In a servo's gearbox one compound gear has to turn above and around a fixed hood. The hood is 6.8 mm across and reaches 2.3 mm above the gear's lower face, the datum for all heights. A 3.5 mm boss on it ends at 5.6 mm and carries a fixed 1.5 mm steel pin; the cover limits the gear at 12.8 mm. The drive comes from 12 teeth, module 0.3, shift 0.45, on an axis 9.6 mm away, up to 2.2 mm high, at 51:12. It goes on to 33 teeth, module 0.45, shift −0.2, on that same axis, between 8.8 and 12.7 mm, at 33:9. That wheel is 15.6 mm across and overhangs this gear. Its own pinion, 8 mm across, hangs below it down to 2.3 mm, over this gear's rim and beside whatever rises from it. Stall torque is 77 mN m and speed 562 rpm. Air is dry to damp; 300,000 a year.

The input wheel must sit low, round the hood, while the pin only begins above it. The gear is therefore a bell: a 51-tooth rim at the bottom, a wall from 9.6 mm outside to 7.4 mm inside, and a 9-tooth pinion on top. It is one PA6 moulding, with the bell's core on the same mould half as the bore's pin.

A wheel hung below its bearing tilts easily. A hub inside the bell reaches down to 5.7 mm and makes the bore 7 mm long. With 0.03 mm clearance the wheel can then shift only about 0.04 mm either way.

The bell stops at 8.3 mm, 0.5 mm under the overhanging wheel. The pinion carries 77 / 2.06 = 37 N on a 3.9 mm face, and 0.88 mm of nylon remains between its roots and the bore.

The gate is a ring on the pinion's end. A 2.4 mm countersink removes it there, so that no stub rubs on the cover. The wheel's shift of −0.14 allows for swelling.

CAD program (build123d, mm):

```python
"""Second gear."""

import math
from build123d import *

WALL = 1.2
INSIDE_R = 0.3
BOSS_DRAFT = 1.0
LEAD_IN = 0.3
RUNNING_FIT = 0.03  # of the gears on their pins; the bores are reamed after moulding
STAGE_1 = dict(module=0.3, pinion=9, wheel=55, pinion_shift=0.45, wheel_shift=-0.6, face=1.1)
STAGE_2 = dict(module=0.3, pinion=12, wheel=51, pinion_shift=0.45, wheel_shift=-0.14, face=1.8)
STAGE_3 = dict(module=0.45, pinion=9, wheel=33, pinion_shift=0.4, wheel_shift=-0.2, face=3.9)
STAGE_4 = dict(module=0.6, pinion=11, wheel=27, pinion_shift=0.25, wheel_shift=-0.2, face=6.0)
PRESSURE_ANGLE = 20
BACKLASH = 0.06  # at each mesh once the nylon has swollen: 0.1 module at the last, where the horn feels it, and 0.2 at the fine ones
TOOTH = {"pinion": (0.9, -1.0, -1.25), "wheel": (1.0, -0.7, -1.15)}
DECK, GEAR_GAP, CASE_GAP = 21.2, 0.5, 0.4  # gaps between two gears, and between a gear and what stands still
GEAR_1_Z = DECK + CASE_GAP
GEAR_2_Z = GEAR_1_Z + STAGE_1["face"] + GEAR_GAP
GEAR_3_Z = GEAR_2_Z + STAGE_2["face"] + GEAR_GAP
OUTPUT_TEETH_Z = GEAR_3_Z
WHEEL_3_Z = OUTPUT_TEETH_Z + STAGE_4["face"] + GEAR_GAP
TRAIN_TOP = WHEEL_3_Z + STAGE_3["face"]
BELL_D, BELL_ROOM_D, BELL_TOP = 9.6, 7.4, WHEEL_3_Z - GEAR_GAP  # gear 2 is a bell over the hood
HUB_2_Z, HUB_2_D = 28.9, 3.5
GATE_2_D = 2.4
OUTER_PIN = dict(d=1.5, length=11.8, z=26.1, boss=3.0)
BOTTOM = (Align.CENTER, Align.CENTER, Align.MIN)


def level(z):
    """A sketch plane at height z that faces up."""
    return Plane.XY.offset(z)


def under(z):
    """A sketch plane at height z that faces down."""
    return Plane(origin=(0, 0, z), x_dir=(1, 0, 0), z_dir=(0, 0, -1))


def polar(radius, degrees):
    return radius * math.cos(math.radians(degrees)), radius * math.sin(math.radians(degrees))


def edges_at(part, z):
    return part.edges().filter_by_position(Axis.Z, z - 0.001, z + 0.001).filter_by(lambda e: e.bounding_box().size.Z < 0.001)


def drafted(plane, outline, amount, angle, end_r=0.0):
    """An outline extruded from a plane, with draft so that it narrows away from there, and its far edges rounded."""
    with BuildPart(mode=Mode.PRIVATE) as body:
        with BuildSketch(plane):
            add(outline)
        extrude(amount=amount)
        draft(body.faces().filter_by(lambda f: abs(f.normal_at().dot(plane.z_dir)) < 0.5), plane, angle)
        if end_r:
            fillet(body.faces().sort_by(Axis(plane.origin, plane.z_dir))[-1].edges(), end_r)
    return body.part


def disc(x, diameter):
    """A circle on the X axis."""
    with BuildSketch(mode=Mode.PRIVATE) as sketch:
        with Locations((x, 0)):
            Circle(diameter / 2)
    return sketch.sketch


def tooth_radii(stage, member):
    """The radii of the tip, of the start of the root fillet and of the root."""
    return [stage["module"] * (stage[member] / 2 + stage[f"{member}_shift"] + height) for height in TOOTH[member]]


def toothed(stage, member, mesh_angle):
    """Involute teeth with round roots. At mesh_angle a pinion has a tooth and a wheel has a gap."""
    module, count, shift = stage["module"], stage[member], stage[f"{member}_shift"]
    alpha, pitch_r, step = math.radians(PRESSURE_ANGLE), module * count / 2, 360 / count
    base_r, (tip_r, fillet_r, root_r) = pitch_r * math.cos(alpha), tooth_radii(stage, member)
    foot_r = max(base_r, fillet_r)
    mid_r = (2 * foot_r + tip_r) / 3
    thickness = module * (math.pi / 2 + 2 * shift * math.tan(alpha)) - BACKLASH / 2

    def flank(radius, angle, side):
        roll = math.acos(base_r / radius)
        half = thickness / (2 * pitch_r) + math.tan(alpha) - alpha - math.tan(roll) + roll
        return polar(radius, angle + side * math.degrees(half))

    with BuildSketch(mode=Mode.PRIVATE) as sketch:
        with BuildLine():
            for k in range(count):
                at = mesh_angle + step * (k if member == "pinion" else k + 0.5)
                ThreePointArc(*(flank(r, at, -1) for r in (foot_r, mid_r, tip_r)))
                Line(flank(tip_r, at, -1), flank(tip_r, at, 1))
                ThreePointArc(*(flank(r, at, 1) for r in (tip_r, mid_r, foot_r)))
                ThreePointArc(flank(foot_r, at, 1), polar(root_r, at + step / 2), flank(foot_r, at + step, -1))
        make_face()
    return sketch.sketch


def lead_in(x, y, z, diameter, way, size=LEAD_IN):
    """The 45 degree mouth of a hole that runs from z upward (way 1) or downward (way -1)."""
    with BuildPart(mode=Mode.PRIVATE) as mouth:
        with Locations(Plane(origin=(x, y, z), z_dir=(0, 0, way))):
            Cone(diameter / 2 + size, diameter / 2 - size, 2 * size, align=BOTTOM)
    return mouth.part


hub_z, bell_h, height, bore = HUB_2_Z - GEAR_2_Z, BELL_TOP - GEAR_2_Z, TRAIN_TOP - GEAR_2_Z, OUTER_PIN["d"] + RUNNING_FIT
with BuildPart() as gear:
    extrude(toothed(STAGE_2, "wheel", 0), amount=STAGE_2["face"])
    add(drafted(level(0), disc(0, BELL_D), bell_h, BOSS_DRAFT, WALL))
    fillet(edges_at(gear, STAGE_2["face"]).sort_by(SortBy.LENGTH)[-1], INSIDE_R)
    extrude(toothed(STAGE_3, "pinion", 0), amount=height)
    add(drafted(level(0), disc(0, BELL_ROOM_D), bell_h - WALL, BOSS_DRAFT, INSIDE_R), mode=Mode.SUBTRACT)
    # a hub hangs in the bell, so that the bore is long enough to keep the wheel in mesh
    add(drafted(under(bell_h - WALL), disc(0, HUB_2_D), bell_h - WALL - hub_z, BOSS_DRAFT))
    Hole(bore / 2)
    add(lead_in(0, 0, hub_z, bore, 1), mode=Mode.SUBTRACT)
    add(lead_in(0, 0, height, bore, -1, (GATE_2_D - bore) / 2), mode=Mode.SUBTRACT)

result = gear.part
```
